Datum: the valve body's top face on the chamber axis; x with the flow, z up.

- Closes the only service opening, clamps a diaphragm, guides a piston and carries a test cock.
- Body: bore 54 mm, ledge at z −11; 5/16-18 holes at (19.2, 27.4) and (−19.2, −27.4); flange radius 30 mm, ears 8 mm. A supply passage enters the bore at x −27, z −6.6 and must reach the room over the diaphragm.
- Diaphragm rim: 2 mm thick on the ledge, to be squeezed by a fifth; its bead, 49.4 mm inside and 3.7 mm tall, grips the cover.
- Piston: 14.9 mm, top at z 11, stops at z 0; air above it, through a plug with a 3.56 mm shank.
- Cock: 1/8-27 NPT, on top, reading supply.
- Bleed screw: M4, head 9.2 mm, O-ring 4 × 1.5.
- Body seal: O-ring 50 × 2.
- 24 bar test: 5.5 kN upward. Outdoors.
- 20,000 a year.

So many ports and bosses in one pressure part call for a casting: phosphor bronze, sand cast with 1.5° of draft, then turned and drilled. The plate follows the body's flange and is 6 mm thick under the bolt heads. Each bolt carries 2.75 kN at test, 81 MPa on its 33.8 mm² thread.

A spigot enters the bore and ends at z −9.4, which leaves the 2 mm rim 1.6 mm. Its lower part is stepped in to 49.8 mm, so the diaphragm's bead grips it, and the step leaves a ring channel in front of the supply passage. A 2.5 mm cross hole leads from there to the room inside. Above the step, a 50.6 mm groove squeezes the O-ring by 15%.

The piston's 15 mm cylinder runs up to z 14 in an oblong boss, with a 3.5 mm hole through the dome for the pressed plug. The cock's port shares the boss, 15.5 mm from the axis, so 3 mm of metal stays between the two. The bleed screw sits over the inner room, with its O-ring in a 1.2 mm recess.

The model, in CadQuery:

```python
"""Cover."""

import math
import cadquery as cq

DRAFT = 1.5
PORT_D = 10.1
PORT_DRILL = 8.8
PORT_TAP = 8
BOLT_HOLE = 8.5
FLANGE_R = 30
BOLT_R, BOLT_ANGLE, EAR_R = 33.5, 55, 8
COVER_COCK = (-15.5, 0)
SPIGOT_D = 54
COVER_T, COVER_BOSS_R, COVER_BOSS_TOP, DOME_TOP, DOME_FLAT = 6, 10.2, 19, 21.5, 6
SPOT_DEPTH, BOLT_SPOT, BLEED_SPOT, CROSS_HOLE = 0.5, 16, 11, 2.5
SPIGOT_ID, SPIGOT_END, COVER_GROOVE_D, COVER_GROOVE_Z = 44, -9.4, 50.6, -4
CHANNEL_D, CHANNEL_TOP, CROSS_Z = 49.8, -5, -6.3  # a step on the spigot: the diaphragm's bead grips its end
CYLINDER_D, CYLINDER_TOP, PLUG_HOLE = 15, 14, 3.5
BLEED_AT = (8, 17)
BLEED_D = 4
BLEED_HEAD_T = 2.5
BLEED_SEAL = 7.8
BIG_GROOVE_W = 2.65
FACE_GLAND = 1.2
BOLTS = [(side * BOLT_R * math.cos(math.radians(BOLT_ANGLE)), side * BOLT_R * math.sin(math.radians(BOLT_ANGLE))) for side in (-1, 1)]


def section(*points):
    """Half the section of a round piece about z, from (diameter, z) points."""
    return cq.Workplane("XZ").polyline([(d / 2, z) for d, z in points]).close()


def groove(root, outside, z, width):
    """The points of a groove in an outside face, from z upward."""
    return (outside, z), (root, z), (root, z + width), (outside, z + width)


def polar(radius, angle, center=(0, 0)):
    """The point at a radius and an angle in degrees from a center."""
    turn = math.radians(angle)
    return center[0] + radius * math.cos(turn), center[1] + radius * math.sin(turn)


def flange_outline():
    lean = math.degrees(math.acos((FLANGE_R - EAR_R) / BOLT_R))
    outline = cq.Workplane("XY").moveTo(*polar(FLANGE_R, BOLT_ANGLE - lean))
    for angle in (BOLT_ANGLE, BOLT_ANGLE + 180):  # straight flanks from the ring to each ear
        bolt = polar(BOLT_R, angle)
        outline = (
            outline.lineTo(*polar(EAR_R, angle - lean, bolt))
            .threePointArc(polar(EAR_R, angle, bolt), polar(EAR_R, angle + lean, bolt))
            .lineTo(*polar(FLANGE_R, angle + lean))
            .threePointArc(polar(FLANGE_R, angle + 90), polar(FLANGE_R, angle + 180 - lean))
        )
    return outline.close()


def dome():
    """The dome on the boss, its arc leaving the flat at a slope of -0.15."""
    start, end = (DOME_FLAT / 2, DOME_TOP), (COVER_BOSS_R - 1.5, COVER_BOSS_TOP)
    run, rise = end[0] - start[0], end[1] - start[1]
    tangent, chord = math.atan2(-0.15, 1), math.atan2(rise, run)
    reach = math.hypot(run, rise) / 2 / math.cos((chord - tangent) / 2)
    middle = polar(reach, math.degrees((tangent + chord) / 2), start)
    return (
        cq.Workplane("XZ")
        .moveTo(*start)
        .threePointArc(middle, end)
        .lineTo(0, COVER_BOSS_TOP)
        .lineTo(0, DOME_TOP)
        .close()
        .revolve(360, (0, 0, 0), (0, 1, 0))
    )


def cover_top():
    """The cover above the flange, as cast."""
    top = COVER_T + SPOT_DEPTH
    flange = flange_outline().extrude(top, taper=DRAFT).faces(">Z").edges().fillet(1.2)
    boss = (
        cq.Workplane("XY", origin=(COVER_COCK[0] / 2, 0, top))
        .slot2D(abs(COVER_COCK[0]) + 2 * COVER_BOSS_R, 2 * COVER_BOSS_R)
        .extrude(COVER_BOSS_TOP - top, taper=DRAFT)
    )
    foot = cq.selectors.BoxSelector(
        (COVER_COCK[0] - COVER_BOSS_R - 1, -COVER_BOSS_R - 1, top - 0.2),
        (COVER_BOSS_R + 1, COVER_BOSS_R + 1, top + 0.2),
        boundingbox=True,
    )
    return (
        flange.union(boss)
        .edges(foot).fillet(2)
        .faces(">Z").edges().fillet(1)
        .union(dome())
    )


outside = SPIGOT_D - 0.15
spigot = section(
    (SPIGOT_ID, 0), (SPIGOT_ID, SPIGOT_END + 0.5), (SPIGOT_ID + 1, SPIGOT_END), (CHANNEL_D - 0.6, SPIGOT_END), (CHANNEL_D, SPIGOT_END + 0.3), (CHANNEL_D, CHANNEL_TOP),
    (outside - 0.6, CHANNEL_TOP), (outside, CHANNEL_TOP + 0.3), *groove(COVER_GROOVE_D, outside, COVER_GROOVE_Z, BIG_GROOVE_W), (outside, 0),
).revolve(360, (0, 0, 0), (0, 1, 0))
bore = section(
    (0, 0), (CYLINDER_D + 1, 0), (CYLINDER_D, 1.2), (CYLINDER_D, CYLINDER_TOP), (PLUG_HOLE, CYLINDER_TOP), (PLUG_HOLE, DOME_TOP), (0, DOME_TOP),
).revolve(360, (0, 0, 0), (0, 1, 0))
# from the channel to the room over the diaphragm
cross_hole = cq.Workplane("YZ", origin=(0, 0, CROSS_Z)).circle(CROSS_HOLE / 2).extrude(SPIGOT_D / 2, both=True)

cover = cover_top().union(spigot).cut(bore).cut(cross_hole)
cover = (
    cover.copyWorkplane(cq.Workplane("XY", origin=(0, 0, COVER_T + SPOT_DEPTH)))
    .pushPoints(BOLTS)
    .cboreHole(BOLT_HOLE, BOLT_SPOT, SPOT_DEPTH, COVER_T + SPOT_DEPTH)
)
cover = (
    cover.copyWorkplane(cq.Workplane("XY", origin=(0, 0, COVER_BOSS_TOP)))
    .pushPoints([COVER_COCK])
    .cboreHole(PORT_DRILL, PORT_D, PORT_TAP, COVER_BOSS_TOP)
)
cover = (
    cover.copyWorkplane(cq.Workplane("XY", origin=(0, 0, COVER_T + BLEED_HEAD_T)))
    .pushPoints([BLEED_AT])
    .hole(BLEED_SPOT, BLEED_HEAD_T)
)
cover = (
    cover.copyWorkplane(cq.Workplane("XY", origin=(0, 0, COVER_T)))
    .pushPoints([BLEED_AT])
    .cboreHole(BLEED_D, BLEED_SEAL, FACE_GLAND, COVER_T)
)

result = cover
```
